We need the cup that lifts pale, glossy trays of up to 1.1 kg on a robot gripper. Datum: the lip's plane, with the holder above.

- Vacuum -80 kPa, level lift, factor of four on the theoretical pull.
- Landing spot 32 mm across; no dark marks on the goods.
- The holder's underside is a flat hexagon, 14 mm across flats, with an 8 mm counterbore.
- A hollow screw clamps the cup from inside: 7.9 mm shoulder, 12 mm head, 1.5 mm high, with a 0.6 mm rounded bearing edge. Its head stops 5.8 mm below the holder.
- The clamped rubber must seal by itself, squeezed by 10 to 15%, and keep hold of the loose screw during fitting.
- Cup height at most 24 mm.
- 0 to 60 °C; 20,000 a year.

Four times 1.1 kg is 43.2 N, which at 0.08 MPa needs a sealed circle of 26.2 mm. A 27.5 mm lip with a 0.4 mm land seals on 26.7 mm and pulls 44.8 N. The free lip fits the 32 mm spot; its spread when pulled flat is to be tested.

Translucent silicone leaves no dark marks. It is compression moulded at 50 Shore A.

The skirt is a cone that thickens from about 0.6 mm at the lip to about 2 mm at the neck, so the edge follows the tray while the root carries the load. A 4 mm blend joins it to the 16.5 mm neck.

The web is 6.5 mm thick. Clamped to 5.8 mm it is squeezed by 11% and acts as the gasket. Its hole is 4% smaller than the screw's shoulder, so the screw stays in during fitting. The head lies in a 13.2 mm recess, with a corner rounded to match its edge, above a 12.2 mm throat. At 16 mm high, the cup keeps the head 8.7 mm above the lip's plane.

The part in OpenSCAD (millimetres):

```openscad
// Suction cup 27.

$fn = 96;

lead_in = 0.3;
squeeze = 0.7;

// M6 screw
seat_d = 8;
grip = 5.8;
edge_r = 0.6;

pilot_play = 0.1;
web_stretch = 0.04;     // the cup's hole is this much under the shoulder
inner_r = 0.5;
recess_h = 1.3;

// Cup 27
lip_d = 27.5;
lip_h = 0.4;
neck_d = 16.5;
height = 16;
root_z = 6.4;
blend = 4;
edge = 1.2;
land = 0.4;
ceiling_z = 5.8;
throat_d = 12.2;
recess_d = 13.2;
washer = 0;

lip = lip_d / 2;
neck = neck_d / 2;
hole = (seat_d - pilot_play) / 2 * (1 - web_stretch);
recess = recess_d / 2;
throat = throat_d / 2;

// The underside of the cup's web, before it is squeezed.
web_z = height - (grip - washer + squeeze);
taper_z = web_z - recess_h - (recess - throat);

// Arc of radius r that rounds the corner p between the points before and after it.
function fillet(before, p, after, r, steps = 16) =
    let (
        u = (before - p) / norm(before - p),
        v = (after - p) / norm(after - p),
        half = acos(u * v) / 2,
        centre = p + (u + v) / norm(u + v) * r / sin(half),
        start = p + u * r / tan(half) - centre,
        end = p + v * r / tan(half) - centre,
        from = atan2(start[1], start[0]),
        sweep = sign(cross(start, end)) * (180 - 2 * half)
    )
    [for (i = [0 : steps])
        let (a = from + sweep * i / steps)
        centre + r * [cos(a), sin(a)]];

// From the top down to the lip: the chamfered screw hole, the head's recess, the throat and the skirt.
cup_inside = concat(
    [[hole + lead_in, height], [hole, height - lead_in],
     [hole, web_z + lead_in], [hole + lead_in, web_z]],
    fillet([hole + lead_in, web_z], [recess, web_z], [recess, web_z - recess_h], edge_r),
    [[recess, web_z - recess_h], [throat, taper_z]],
    fillet([throat, taper_z], [throat, ceiling_z], [lip - land, 0], inner_r),
    [[lip - land, 0]]
);

cup_outside = concat(
    [[lip, 0], [lip, lip_h]],
    fillet([lip, lip_h], [neck, root_z], [neck, height], blend),
    fillet([neck, root_z], [neck, height], [hole + lead_in, height], edge)
);

rotate_extrude()
    polygon(concat(cup_outside, cup_inside));
```
